- Fixed half of a clamp for an upright ultrasonic transducer. It also carries the holder of a sampling tube, so that the two probes keep their spacing.
- Datum: the transducer's axis and the mid-height of the clamp (mm).
- Transducer: body 32 across, 0.45 kg with its probe.
- Clamp cap, on the far side: M5 screws 22 to each side of the axis.
- Mounting plate: 4 thick, its face 37 from the axis. M4 screws at ±11 and 4 mm pin holes at ±23, all at mid-height.
- Tube holder: its top face lies 15 below mid-height. M4 screws at ±11 and 4 mm pins at ±23, on a line 28 from the axis toward the plate.
- Load: 180 N upward on the tube, 56 to one side of the transducer's axis.
- Oil and solvent splashes; 20 a year.

Probe spacing depends on how truly the transducer's bore and the tube holder's joint lie to each other, so both belong in one solid block. I mill it from 6061-T6, 36.5 x 60 x 30 mm, and anodise it.

A 32 mm half bore takes the transducer. The block stops 0.5 mm short of the axis, so the cap can pinch the transducer before the faces meet. Behind the bore 21 mm of metal remains, enough for M4 threads 11 mm deep.

A knock on the tube gives 180 x 56 = 10,080 N mm. The plate's pins, 46 mm apart, take it together with the 180 N itself, at most 10,080 / 46 + 90 = 310 N on one pin. The screws hold the faces together. Each pin pair has one shallow recess for the collar of a diamond pin, so small errors in spacing do not jam it.

The cap's M5 threads are 14 mm deep.

CAD program (CadQuery, mm):

```python
"""Horn saddle. It carries both probes, so that their pitch rests on machined holes alone."""

import cadquery as cq

EAST = (1, 0, 0)
WEST = (-1, 0, 0)
DOWN = (0, 0, -1)
PITCH = {4: 0.7, 5: 0.8}
TAP_DRILL = {4: 3.3, 5: 4.2}
PIN_D = 4
PIN_L = 10
COLLAR_SEAT = (1.8, 1.3)

HEAD_SHEET = 4
CHEEK = 41
CONVERTER_D = 32
HORN_CLAMP_T = 30
HORN_CLAMP_HALF = 30
HORN_CLAMP_SCREW = 22
SADDLE_SCREW, SADDLE_PIN = 11, 23  # from the horn's axis: two screws and two dowels into the cheek, and as many into the tube's guide
GUIDE_ARM = (20, 36)
CLAMP_GAP = 0.5


def both(half):
    return -half, half


def facing(point, way):
    """A workplane that looks toward way, with its x along the saddle's y."""
    return cq.Workplane(cq.Plane(origin=point, xDir=(0, 1, 0), normal=way))


def drill(body, d, across, face, depth):
    """Holes into a face, at distances across it from its middle."""
    return body.copyWorkplane(face).pushPoints([(y, 0) for y in across]).hole(d, depth)


def tap(body, d, across, face, depth):
    """Blind threads, drilled two and a half pitches deeper."""
    body = drill(body, d, across, face, depth)
    return drill(body, TAP_DRILL[d], across, face, depth + 2.5 * PITCH[d])


def dowel_holes(body, d, length, across, face, run_out=1):
    """Blind and reamed, for half a dowel each. The reamer stops run_out above the floor."""
    body = drill(body, d, across, face, length / 2 + 2 - run_out)
    return drill(body, d - 0.2, across, face, length / 2 + 2)


def collar_seat(body, d, pair, face):
    """The second pin of a pair is the diamond. Its collar stops in this recess, and the mating piece shuts it in."""
    wider, deep = COLLAR_SEAT
    return drill(body, d + wider, pair[1:], face, deep)


end = CHEEK - HEAD_SHEET
clamp_face = facing((CLAMP_GAP, 0, 0), WEST)
cheek_face = facing((end, 0, 0), EAST)
guide_face = facing((sum(GUIDE_ARM) / 2, 0, -HORN_CLAMP_T / 2), DOWN)

saddle = (
    cq.Workplane("XY")
    .box(end - CLAMP_GAP, 2 * HORN_CLAMP_HALF, HORN_CLAMP_T, centered=(False, True, True))
    .translate((CLAMP_GAP, 0, 0))
    .cut(cq.Workplane("XY").circle(CONVERTER_D / 2).extrude(HORN_CLAMP_T, both=True))
)
saddle = tap(saddle, 5, both(HORN_CLAMP_SCREW), clamp_face, 14)
saddle = tap(saddle, 4, both(SADDLE_SCREW), cheek_face, 11)
saddle = tap(saddle, 4, both(SADDLE_SCREW), guide_face, 8.5)
for face in (cheek_face, guide_face):
    saddle = dowel_holes(saddle, PIN_D, PIN_L, both(SADDLE_PIN), face)
    saddle = collar_seat(saddle, PIN_D, both(SADDLE_PIN), face)

result = saddle
```
